A hand-opened lid covers the dust bin in the top shell of a robot vacuum cleaner; 100,000 are needed a year. Measured from its hinge axis and the shell's top face, it drops into a recess 146.8 mm wide and 2.9 mm deep, with 9.4 mm front corners, whose bowed front edge lies 161.9 mm ahead in the middle and 150.9 mm at the sides; the axis is 4 mm deep, over an 8.6 mm deep trough, and saddles beside the recess carry the outer 11 mm of two 3 x 16 mm knurled pins. Shut, it keeps down, on its foam seal, a bin whose top is 3 mm deep, and is held by two 6 x 3 mm magnets, 154 mm ahead, 26 mm either side of the middle and 6.4 mm deep in 10.2 mm wells, with like magnets for the lid; open, it lies back 160 degrees on the shell. The bin's well, 137.8 x 113.4 mm and centred 83.5 mm ahead, opens in the recess floor. A hollow in the shell, 26.8 x 10.8 mm, 4.5 mm deep and centred 162.5 mm ahead, lets a fingernail under the lid's front edge.

The recess leaves room for a flat plate 2.6 mm thick, moulded in ABS. It is 146 mm wide, 0.4 mm clear of the recess on each side.

At the rear the plate ends in a knuckle of 4 mm radius about the hinge axis. That equals the axis's depth, so the knuckle never rises above the shell as it turns. Two ears, 6 mm wide, reach down round the axis. Each has a blind hole 2.96 mm wide and 5 mm deep, into which the 3 mm pin is pressed; two side cores in the mould form these holes.

The magnets sit in round bosses under the front edge, flush with their ends. This leaves 0.8 mm to the shell's magnets, so they pull without touching. Two pads, 0.3 mm high, set the lid level on the recess floor. Two long ribs of the same height stop 0.1 mm above the bin and keep it from lifting.

CAD program (CadQuery, mm):

```python
"""Lid, shut, as it lies in the robot: front toward -y, z up from the floor.
The hinge axis is at y = 84.5, z = 66, and the shell's top face at z = 70."""

import math

import cadquery as cq

SIDES = (-1, 1)
DRAFT = 1
PIN_HOLE = 2.96
TOP = 70
BIN_Y = 1
BIN_WALL = 1.5
BIN_TOP = 65.5
LID_X = 73
LID_FRONT_Y = -77
LID_CORNER_Y = -66
LID_Z = 67.4
LID_SEAT = 67.1
HINGE_Y = 84.5
HINGE_Z = 66
EAR_W = 6
PIN_SEAT = 5
MAGNET_D = 6
MAGNET_T = 3
MAGNETS = [(s * 26, -69.5) for s in SIDES]
MAGNET_Z = LID_Z - MAGNET_T
KNUCKLE_R = TOP - HINGE_Z

lid = (
    cq.Workplane("XY", origin=(0, 0, LID_Z))
    .moveTo(-LID_X, LID_CORNER_Y)
    .threePointArc((0, LID_FRONT_Y), (LID_X, LID_CORNER_Y))
    .lineTo(LID_X, HINGE_Y)
    .lineTo(-LID_X, HINGE_Y)
    .close()
    .extrude(TOP - LID_Z)
    .edges("|Z")
    .edges("<Y")
    .fillet(9)
)

# rounded back edge, about the hinge axis
back = (
    cq.Workplane("YZ")
    .moveTo(HINGE_Y, HINGE_Z)
    .circle(KNUCKLE_R)
    .extrude(LID_X, both=True)
    .intersect(
        cq.Workplane("XY", origin=(0, HINGE_Y, LID_Z))
        .box(2 * LID_X, 5, TOP - LID_Z, centered=(True, False, False))
    )
)
lid = lid.union(back)

# hinge ears with their pin holes
for s in SIDES:
    ear = (
        cq.Workplane("YZ", origin=(s * (LID_X - EAR_W), 0, 0))
        .moveTo(HINGE_Y, TOP)
        .threePointArc((HINGE_Y + KNUCKLE_R, HINGE_Z), (HINGE_Y - KNUCKLE_R, HINGE_Z))
        .lineTo(HINGE_Y - KNUCKLE_R, TOP)
        .close()
        .extrude(s * EAR_W)
    )
    pin = (
        cq.Workplane("YZ", origin=(s * (LID_X - PIN_SEAT), 0, 0))
        .moveTo(HINGE_Y, HINGE_Z)
        .circle(PIN_HOLE / 2)
        .extrude(s * PIN_SEAT)
    )
    lid = lid.union(ear).cut(pin)

# magnet bosses, narrowing downward, with pockets open at the bottom
boss = cq.Solid.makeCone(
    9.2 / 2 - MAGNET_T * math.tan(math.radians(DRAFT)), 9.2 / 2, MAGNET_T
)
bosses = (
    cq.Workplane("XY", origin=(0, 0, MAGNET_Z))
    .pushPoints(MAGNETS)
    .eachpoint(lambda loc: boss.moved(loc))
)
pockets = (
    cq.Workplane("XY", origin=(0, 0, MAGNET_Z))
    .pushPoints(MAGNETS)
    .circle((MAGNET_D + 0.15) / 2)
    .extrude(MAGNET_T)
)
lid = lid.union(bosses).cut(pockets)

# they keep the bin down on its seal
rib_z = BIN_TOP + BIN_WALL + 0.1
ribs = (
    cq.Workplane("XY", origin=(0, 0, rib_z))
    .pushPoints([(s * 40, BIN_Y) for s in SIDES])
    .rect(1.5, 90)
    .extrude(LID_Z - rib_z)
)

# it rests on these
pads = (
    cq.Workplane("XY", origin=(0, 0, LID_SEAT))
    .pushPoints([(s * (LID_X - 2.2), LID_CORNER_Y + 10) for s in SIDES])
    .circle(3 / 2)
    .extrude(LID_Z - LID_SEAT)
)

result = lid.union(ribs).union(pads)
```
